Gas throws a 260 g parachute out of a drone's pod by this piston, which also has to make room for the packed canopy, about 500 cm³ with the pod; it fires once, and 4,000 are needed a year. From the centre of the pod's floor, a fixed gas post 17.9 mm across rises 46 mm, with a 15 × 2 mm O-ring in a groove 15.2 mm across at 41.6 to 44.25 mm; the gas pushes with up to 760 N. The pod's bore is 99.9 mm at its floor and widens upward by 0.5° a side to the rim, 51 mm above the floor; its floor is open on both sides beyond 24.6 mm from the middle, over a length of 69.6 mm, and below lies free room of 50 mm radius down to 52 mm, narrowing as a cone to 16 mm radius at 84 mm.

The canopy does not fit in the pod alone, so the piston uses the room below the floor as well. Two pockets hang 62 mm below the pod's floor, with 1.3 mm walls and lower edges rounded by 18 mm to clear the cone.

In the middle a hat fits over the post, with a bore of 19 mm. It has narrowed to 18.25 mm where the O-ring first seals, so 760 N means about 2.9 MPa. The hat's 1.6 mm wall then sees 2.9 × 9.5 / 1.6 = 17 MPa, and its flat end about 0.75 × 2.9 × (9.1 / 1.6)² = 70 MPa, which PA6-GF30 should stand for a single shot.

The bore narrows upward by 0.5° a side. The O-ring is squeezed well at the start and runs more freely as the piston rises, and the same taper frees the moulding from its pin.

Four ribs, 15 mm high at the hat, spread the push from the hat over a floor 2 mm thick. The floor is 99 mm across and has 0.45 mm of play all round, because the small bore holds the gas and not the pod.

The part in build123d (millimetres):

```python
"""Piston. The canopy is packed in its pockets and round its hat. The pod's floor lies at z = 165."""

import math
from build123d import *

Z = Vector(0, 0, 1)
SIDES = (1, -1)  # right, left
DRAFT = 1
WALL = 2  # of mouldings
RIB_ROOT = 0.8  # the round at the foot of a moulded rib


def tan(degrees):
    return math.tan(math.radians(degrees))


def cut(*solids):
    add(list(solids), mode=Mode.SUBTRACT)


def inside_corners(piece, faces=None):
    """The sharp hollow edges of a piece, or those round some of its faces."""
    def hollow(edge, face):
        at, other = edge @ 0.5, [one for one in meeting[edge] if one != face]
        return bool(other) and face.normal_at(at).cross(other[0].normal_at(at)).dot(edge % 0.5) < -0.5

    meeting = {}
    for face in piece.faces():
        for edge in face.edges():
            meeting.setdefault(edge, []).append(face)
    return ShapeList(dict.fromkeys(edge for face in faces or piece.faces() for edge in face.edges() if hollow(edge, face)))


def faces_on(piece, plane):
    return [face for face in piece.faces().filter_by(plane) if abs(plane.to_local_coords(face.center()).Z) < 0.01]


def peg(at, along, d, length, draft=0):
    """A boss, pin or hole, d across at its start, that narrows by its draft."""
    plane = Plane(Vector(at), z_dir=Vector(along))
    return Solid.make_cone(d / 2, d / 2 - length * tan(draft), length, plane) if draft else Solid.make_cylinder(d / 2, length, plane)


def rect(u0, u1, v0, v1):
    return [(u0, v0), (u1, v0), (u1, v1), (u0, v1)]


def outline(corners, radius=0, plane=Plane.XY):
    face = Face(Wire.make_polygon([(*corner, 0) for corner in corners]))
    return plane * (face.fillet_2d(radius, face.vertices()) if radius else face)


def pad(corners, start, end, radius=0, draft=DRAFT, plane=Plane.XY):
    """An outline, extruded along its plane's normal from start to end, narrowing by its draft."""
    face, run = outline(corners, radius, plane.offset(start)), plane.z_dir * (end - start)
    if not draft:
        return Solid.extrude(face, run)
    return Solid.extrude_taper(face if face.normal_at().dot(run) > 0 else -face, run, draft)


POD_D = 104
POD_Z = (163, 216)
POD_WALL, POD_DRAFT = 1.6, 0.5
POCKET_X, POCKET_HALF, POCKET_R, POCKET_WALL, POCKET_FLOOR, POCKET_KNEE = 25.4, 29.5, 49, 1.3, 103, 18
POST_HEIGHT = 46
HAT_BORE, HAT_DRAFT, PISTON_D, PISTON_FLOOR, PISTON_RIB = 19, 0.5, 99, 2, (36, 16, 1.6)  # its four ribs: where their slope would meet the floor, its height at the bore's radius, and their thickness; they end 2 short of that reach
POST_AT = Vector(0, 0, POD_Z[0] + WALL)  # on the pod's floor
PISTON_TOP = POST_AT.Z + PISTON_FLOOR


def piston_hat(grown=0):
    hat = peg(POST_AT, Z, HAT_BORE + 2 * grown, POST_HEIGHT + 0.5 + grown, HAT_DRAFT)
    return hat.fillet(RIB_ROOT + grown, hat.edges().group_by(Axis.Z)[-1])


def piston_pockets(inset=0, top=PISTON_TOP):
    """Their rounded floors clear the cone of the room below the pod."""
    with BuildPart() as drum:
        add(peg((0, 0, top), -Z, 2 * (POCKET_R - inset), top - POCKET_FLOOR - inset, POD_DRAFT))
        fillet(drum.edges().group_by(Axis.Z)[0], POCKET_KNEE - inset)
    plans = [rect(*sorted((side * (POCKET_X + inset), side * POD_D)), inset - POCKET_HALF, POCKET_HALF - inset) for side in SIDES]
    return [drum.part.rotate(Axis.Z, 90) & pad(plan, top, POCKET_FLOOR - 1, 3 - inset, POD_DRAFT) for plan in plans]


def pocket_rooms(less=0):
    """Inside the pockets, with all corners round."""
    return [core.solid().offset_3d(None, RIB_ROOT - less, kind=Kind.ARC) for core in piston_pockets(POCKET_WALL + RIB_ROOT, PISTON_TOP + 1)]


def piston_ribs(grown=0):
    reach, high, thick = PISTON_RIB
    rib = pad(rect(0, reach - WALL + grown, -thick / 2 - grown, thick / 2 + grown), PISTON_TOP, PISTON_TOP + high + 6, draft=POD_DRAFT)
    rib = rib.split(Plane((reach + grown, 0, PISTON_TOP), z_dir=(high, 0, reach - HAT_BORE / 2)), Keep.BOTTOM)
    return [rib.rotate(Axis.Z, 45 + 90 * k) for k in range(4)]


def piston_crown():
    """The floor, with the hat and its ribs."""
    with BuildPart() as crown:
        add([peg(POST_AT, Z, PISTON_D, PISTON_FLOOR, 2), piston_hat(POD_WALL), *piston_ribs()])
        fillet([corner for corner in inside_corners(crown.part) if corner.length > 2 * WALL], RIB_ROOT)
    return crown.part


with BuildPart() as piston:
    add([piston_crown(), *piston_pockets()])
    fillet(inside_corners(piston.part, faces_on(piston.part, Plane(POST_AT))), RIB_ROOT / 2)
    cut(piston_hat(), *pocket_rooms())

result = piston.part
```
